- Wheel centre of a light floor robot, between a steel axle and a rubber tyre.
- Axle end: 2.5 mm, knurled, 6.8 mm long from its shoulder to the tip. The wheel's middle plane lies 3.8 mm from the shoulder, toward the tip.
- A fixed housing wall stands 0.2 mm behind the shoulder, toward the robot's middle. Only a small round face may come near it, as it also limits the axle's end play.
- Tyre: 6 mm wide, bore 25.4 mm before stretching. Inside, it has a groove 2.6 mm wide at its mouth and 0.7 mm deep, bridged by six lugs, each 3 mm wide.
- Loads: 50 N down when someone leans on the robot; up to 115 mN m when one wheel takes the whole stall torque.
- The tyre must neither creep round nor walk off sideways.
- 100,000 a year.

The hub is pressed on the axle and rubs on a housing now and then. Acetal suits both: it is tough, springy and slides well. It is injection moulded.

The rim is 26 mm across, which stretches the tyre by 2.4 % and keeps it tight. A ridge 0.7 mm high fills the tyre's groove and stops it from walking off. Six notches in the ridge take the lugs, so torque does not depend on friction alone.

The bore is 2.44 mm and uses the whole 6.8 mm of the axle's end. To reach the shoulder, the 5.6 mm boss stands 0.8 mm out of the wheel on the inner side. Its small end face is all that can touch the wall.

Boss and rim are joined by a 1.5 mm web in the middle plane, right under the load. The mould parts on the ridge, so both halves draw freely.

The model, in CadQuery:

```python
"""Hub. Along z, the wheel's middle plane on z = 0; the long boss points down, to the axle's shoulder at z = -3.8."""

import cadquery as cq

GRIP = 0.06  # moulded bores pressed on knurled steel; the knurl adds to it
WHEEL_W = 6
TRACK = 33
HUB_D, HUB_RIDGE, HUB_RIDGE_W, HUB_KEYS, HUB_KEY_W = 26, 0.7, 2, 6, 3  # lugs of the tyre lie in notches of the hub's ridge
BOX_W = 25
END_PLAY = 0.2
SEAT_D = 2.5
LEAD_IN = 0.3  # chamfer at the mouth of the bore, where the shaft enters


def turned(points):
    """Revolves an outline of (radius, height) about z."""
    return cq.Workplane("XZ").polyline(points).close().revolve(360, (0, 0, 0), (0, 1, 0))


r, half, inner = HUB_D / 2, WHEEL_W / 2, (TRACK - BOX_W) / 2 - END_PLAY
bore_r = (SEAT_D - GRIP) / 2
side = [(2.9, 0.75), (r - 1.6, 0.75), (r - 1.5, half), (r - 0.3, half), (r, half - 0.4), (r, HUB_RIDGE_W / 2 + 0.3), (r + HUB_RIDGE, HUB_RIDGE_W / 2 - 0.3)]
hub = turned([
    (bore_r, half),
    (2.8, half),
    *side,
    *[(x, -z) for x, z in side[::-1]],
    (2.8, -inner),
    (bore_r + LEAD_IN, -inner),
    (bore_r, -inner + LEAD_IN),
])
notches = (
    cq.Workplane("XY")
    .polarArray(r + 1, 180 / HUB_KEYS, 360, HUB_KEYS)
    .rect(2, HUB_KEY_W)
    .extrude(WHEEL_W / 2, both=True)
)

result = hub.cut(notches)
```
